- Ten track rollers per machine each need a housing for the two bearings of a turning axle.
- Datum: the axle's axis and the track's middle.
- Bearings: sealed 6204, 20 x 47 x 14. Their outer side faces lie 42 each side of the middle, where the wheel hubs clamp the inner rings. An axle collar 25 in diameter and 56 long keeps the inner rings apart.
- Eight housings hang under a steel beam whose flat underside, 50 wide, is 27 above the axis. Two stand in steel cradles, 10 to 16 each side of the middle, which are cut to suit.
- Guide horns pass 31 from the axis, below the eight and above the two.
- Load: 4.5 kN at one wheel, 53 from the middle; 144 rpm. 1,500 a year.
- The joint to beam or cradle is permanent and may pull the housing out of true.

A plain sleeve of S355 does it, turned from thick tube and welded in place. At 54 outside diameter it just touches the beam, and the horns pass 4 clear of it. Its 84 length brings the ends level with the bearings.

Welding would distort finished seats, so they are bored afterwards, to 47.01. The axle turns, so only the inner rings need a tight fit, and the outer rings may slide.

Each seat is 14.2 deep for a 14 wide bearing. The 0.2 behind each outer ring keeps the clamped wheels from loading the balls sideways.

Between the seats the bore is 41. That leaves a shoulder 3 high and a 6.5 wall at the weld, against 3.5 round the bearings. Chamfers of 0.5 lead the bearings in.

The part in FreeCAD (millimetres):

```python
"""Bearing housing."""

import FreeCAD as App
import Part
from FreeCAD import Vector

LEAD_IN = 0.5
BEARING_W = 14
HOUSING_D, HOUSING_L, HOUSING_BORE = 54, 84, 41
ROLLER_SEAT_D = 47.01
END_FLOAT = 0.2  # behind each outer ring, so that the axle bolts load no ball
SEAT_L = BEARING_W + END_FLOAT
SIDES = (-1, 1)  # left, right
seat = ROLLER_SEAT_D

sleeve = Part.makeCylinder(HOUSING_D / 2, HOUSING_L, Vector(0, 0, -HOUSING_L / 2))
for s in SIDES:
    z = s * (HOUSING_L - SEAT_L) / 2 - SEAT_L / 2
    sleeve = sleeve.cut(Part.makeCylinder(seat / 2, SEAT_L, Vector(0, 0, z)))
ends = [
    e
    for e in sleeve.Edges
    if isinstance(e.Curve, Part.Circle)
    and abs(abs(e.CenterOfMass.z) - HOUSING_L / 2) < 1e-4
]
sleeve = sleeve.makeChamfer(LEAD_IN, ends)
sleeve = sleeve.cut(
    Part.makeCylinder(HOUSING_BORE / 2, HOUSING_L, Vector(0, 0, -HOUSING_L / 2))
)

result = sleeve
Part.show(result)
```
